- Carries a tilting camera under the chin of a small quadcopter.
- Datum: middle of the tilt axis; x sideways, y aft, z up.
- Chin: flat underside at z = 12.6, 1.2 mm thick. Clearance holes for 1.7 mm thread-forming screws, 6 mm long, from above at x = ±9.5, y = 14.3. Locating holes of 1.35 mm at x = ±14.55, y = 11.95.
- Belly: its front wall is at y = 17.5.
- Camera: 25 mm wide, 6 g, tilts by 90°. As it tilts, it sweeps back to y = 10.6.
- Two caps come from the sides. Each has a stub of 5.7 mm diameter on the axis, a pin of 1.6 mm 4.8 mm above it, and a rim that is cemented on at x = ±15.5.
- Torque at the end stops: 12 mN m, or 2.5 N at a pin.
- A camera cable and two thin wires pass aft and up near x = -4.3.
- Room: |x| below 18, z above -20.
- 100,000 a year. The tool may have two slides.

Camera, caps and chin all meet here, so I make one stiff ABS moulding: a hollow back under the chin with an arm to each end of the tilt axis.

The arms' inner faces are at x = ±12.9, which leaves 0.4 mm beside the camera. Each arm has a bore of 5.95 mm for the stub and a hole of 1.8 mm for the pin. If the cement gives, the pin still passes the stop's load into the arm. The arms' bores lie across the tool's opening, so two slides form them, with the windows in the sides.

The back's front face stands at y = 11.2, 0.6 mm clear of the camera's sweep. Its walls are 1.2 mm, and it is open at the top against the chin. Two bosses inside take the screws, which bite 4.8 mm deep. Two small pegs set the position before the screws are driven.

A slot 5 mm wide, open at the top, lets the cable be laid in with its plug on. A rim 32.8 mm wide covers the joint to the belly.

The part in build123d (millimetres):

```python
"""Camera cradle. The tilt axis lies at y = -51.5, z = 22 here: add 51.5 to y and take 22 from z to get the brief's places."""

import math
from collections import namedtuple
from build123d import *

WALL = 1.2
DRAFT = 1.0  # degrees, where lean() is given none; no face of this part uses it
RIB_DRAFT = 0.6  # degrees, back, rim, bosses and arms
PLAY = 0.15  # between mouldings that nest or are cemented
NEST = 1.0
Screw = namedtuple("Screw", "d head height pilot clear sink boss")
SHELL_SCREW = Screw(1.7, 3.2, 1.4, 1.35, 2.0, 3.6, 4.0)
SEAM = 37.5  # the cut for the leads' slot runs up to here, past the chin
CHIN_Z = 34.6
BELLY_FRONT = -34
TILT_Y = -51.5
TILT_Z = 22
CHEEK_D = 15
CHEEK_X = 15.5
RING_X = 12.9
STUB_D = 5.8
STOP_PIN_R = 4.8
STOP_PIN_D = 1.6
CRADLE_HALF, CRADLE_FRONT, CRADLE_BACK, CRADLE_Z, CRADLE_KNEE = 15.3, -40.3, -34.1, 7.6, 17.4
CRADLE_RIM_HALF, CRADLE_RIM_T = 16.4, 1.6
CRADLE_WINDOW_Y, CRADLE_WINDOW_Z = (-38.8, -36.2), (19, 31)
CRADLE_SCREW_X, CRADLE_SCREW_Y = 9.5, -37.2
CRADLE_PEG, CRADLE_PEG_D = (CRADLE_HALF - 0.75, CRADLE_FRONT + 0.75), 1.2
LEAD_SLOT_X, LEAD_SLOT_W, LEAD_SLOT_Z = -4.3, 5, 20  # way for the camera's leads through cradle and chin


def lean(height, degrees=DRAFT):
    return height * math.tan(math.radians(degrees))


def oblong(x0, x1, y0, y1, r=0):
    return [(x0, y0, r), (x1, y0, r), (x1, y1, r), (x0, y1, r)]


def outline(corners, z=0, inset=0):
    """The closed wire round corners (x, y, radius) at height z, moved in by inset."""
    if sum(a[0] * b[1] - a[1] * b[0] for a, b in zip(corners, corners[1:] + corners[:1])) < 0:
        corners = corners[::-1]
    bends = []
    for k, (_, _, radius) in enumerate(corners):
        a, b, c = (Vector(*corners[(k + i) % len(corners)][:2], z) for i in (-1, 0, 1))
        u, v = (b - a).normalized(), (c - b).normalized()
        half = math.atan2(u.cross(v).Z, u.dot(v)) / 2
        inward, convex = Vector(0, 0, 1).cross(u + v).normalized(), math.copysign(1, half)
        b += inward * (inset / math.cos(half))
        r = max(radius - convex * inset, 0.3) if radius else 0
        run = r * abs(math.tan(half))
        bends.append((b - u * run, b + inward * (convex * r * (1 / math.cos(half) - 1)), b + v * run, r))
    edges = []
    for (start, middle, end, r), following in zip(bends, bends[1:] + bends[:1]):
        if r:
            edges.append(Edge.make_three_point_arc(start, middle, end))
        edges.append(Edge.make_line(end, following[0]))
    return Wire(edges)


def taper(corners, *levels):
    """A solid of one plan through levels (z, inset)."""
    return Solid.make_loft([outline(corners, z, inset) for z, inset in sorted(levels)], ruled=True)


def span(a, b):
    return min(a, b), max(a, b)


def brick(x0, x1, y0, y1, z0, z1):
    return Solid.make_box(abs(x1 - x0), abs(y1 - y0), abs(z1 - z0), Plane((min(x0, x1), min(y0, y1), min(z0, z1))))


def rib(x0, x1, y0, y1, root, tip):
    """A rib of this size at its tip, drafted down to its root."""
    return taper(oblong(*span(x0, x1), *span(y0, y1)), (tip, 0), (root, -lean(abs(tip - root), RIB_DRAFT)))


def cone(x, y, z0, z1, d0, d1):
    (z0, d0), (z1, d1) = sorted([(z0, d0), (z1, d1)])
    at = Plane((x, y, z0), x_dir=(math.cos(0.3), math.sin(0.3), 0), z_dir=(0, 0, 1))
    return Solid.make_cylinder(d0 / 2, z1 - z0, at) if d0 == d1 else Solid.make_cone(d0 / 2, d1 / 2, z1 - z0, at)


def pin(x, y, z0, z1, d):
    return cone(x, y, z0, z1, d, d)


def rod(start, way, length, d):
    return Solid.make_cylinder(d / 2, length, Plane(start, z_dir=way))


def past(origin, normal, size=70):
    """What lies beyond a plane, near its origin."""
    return Plane(origin, z_dir=normal).location * brick(-size, size, -size, size, 0, size)


def twins(*shapes):
    """Shapes on the left, and their mirror images on the right."""
    return [*shapes, *(shape.mirror(Plane.YZ) for shape in shapes)]


def lead_notch(front=CRADLE_FRONT - 2):
    """The camera's leads pass through the cradle into the belly, and up through the chin."""
    return taper(oblong(LEAD_SLOT_X - LEAD_SLOT_W / 2, LEAD_SLOT_X + LEAD_SLOT_W / 2, front, BELLY_FRONT + 3), (LEAD_SLOT_Z, 0), (SEAM, -0.3))


def cradle_box(wall=0):
    """The cradle's back, whose front slopes aft toward its foot, or with wall the room in it."""
    top = CHIN_Z + bool(wall)
    level = lambda z, half, front, r: outline(oblong(-half + wall, half - wall, front + wall, CRADLE_BACK - wall - lean(CHIN_Z - z, RIB_DRAFT), r), z)
    rows = [level(CRADLE_KNEE + 0.5 * wall, CRADLE_HALF - 0.2, CRADLE_FRONT + 0.2, 0.5), level(top, CRADLE_HALF, CRADLE_FRONT, 0.5)]
    low = level(CRADLE_Z + 5, CRADLE_HALF - 0.7, CRADLE_BACK - 3.9, 0.5) if wall else level(CRADLE_Z + 1, CRADLE_HALF - 1, CRADLE_BACK - 2, 0.5)
    return Solid.make_loft([low, *rows], ruled=True)


def ring_face():
    """A plane through the inner face of the cradle's left arm, drafted."""
    return (RING_X, TILT_Y, TILT_Z), (-1, 0, -lean(1, RIB_DRAFT))


def cradle_window():
    """The opening in the left side, aft of the cap."""
    return Plane.YZ.location * taper(oblong(*CRADLE_WINDOW_Y, *CRADLE_WINDOW_Z, 0.4), (CRADLE_HALF - WALL - 0.4, 0), (CRADLE_HALF + 0.2, -0.05))


with BuildPart() as arm:
    with BuildSketch(Plane.YZ.offset(RING_X - 1)):
        with Locations((TILT_Y, TILT_Z)):
            Circle(CHEEK_D / 2 - 0.1)
            Rectangle(CRADLE_FRONT - TILT_Y + 0.8, 2 * (TILT_Z - CRADLE_KNEE) - 1, align=(Align.MIN, Align.CENTER))
    extrude(amount=CHEEK_X - RING_X + 0.5)
    add(Plane((CHEEK_X - 0.6, TILT_Y, TILT_Z), z_dir=(1, 0, 0)).location * pin(0, 0, 0, 0.6, CHEEK_D - 1))
    add([past(*ring_face()), rod((0, TILT_Y, TILT_Z), (1, 0, 0), 30, STUB_D + PLAY), rod((0, TILT_Y, TILT_Z + STOP_PIN_R), (1, 0, 0), 30, STOP_PIN_D + 0.2)], mode=Mode.SUBTRACT)
with BuildPart() as rim:
    add(taper(oblong(-CRADLE_RIM_HALF, CRADLE_RIM_HALF, CRADLE_BACK - CRADLE_RIM_T, CRADLE_BACK - 0.1), (CHIN_Z, 0), (CRADLE_Z, lean(CHIN_Z - CRADLE_Z, RIB_DRAFT))).moved(Pos(0, -0.1)))
    fillet([e for e in rim.edges().group_by(Axis.Z)[0] if e.length < 3], 3)
with BuildPart() as cradle:
    add([cradle_box(), rim.part, *twins(arm.part)])
    add(cradle_box(WALL), mode=Mode.SUBTRACT)
    add(twins(rib(CRADLE_SCREW_X - 1.7, CRADLE_SCREW_X + 1.7, CRADLE_FRONT + 0.9, CRADLE_BACK - 0.9, CRADLE_Z + 4, CHIN_Z) & cradle_box(WALL / 2)))  # screw bosses
    add([lead_notch(), *twins(pin(CRADLE_SCREW_X, CRADLE_SCREW_Y, CHIN_Z - 5.6, CHIN_Z + 1, SHELL_SCREW.pilot), cradle_window())], mode=Mode.SUBTRACT)
    add(twins(cone(*CRADLE_PEG, CHIN_Z, CHIN_Z + NEST, CRADLE_PEG_D, CRADLE_PEG_D - 0.2)))

result = cradle.part
```
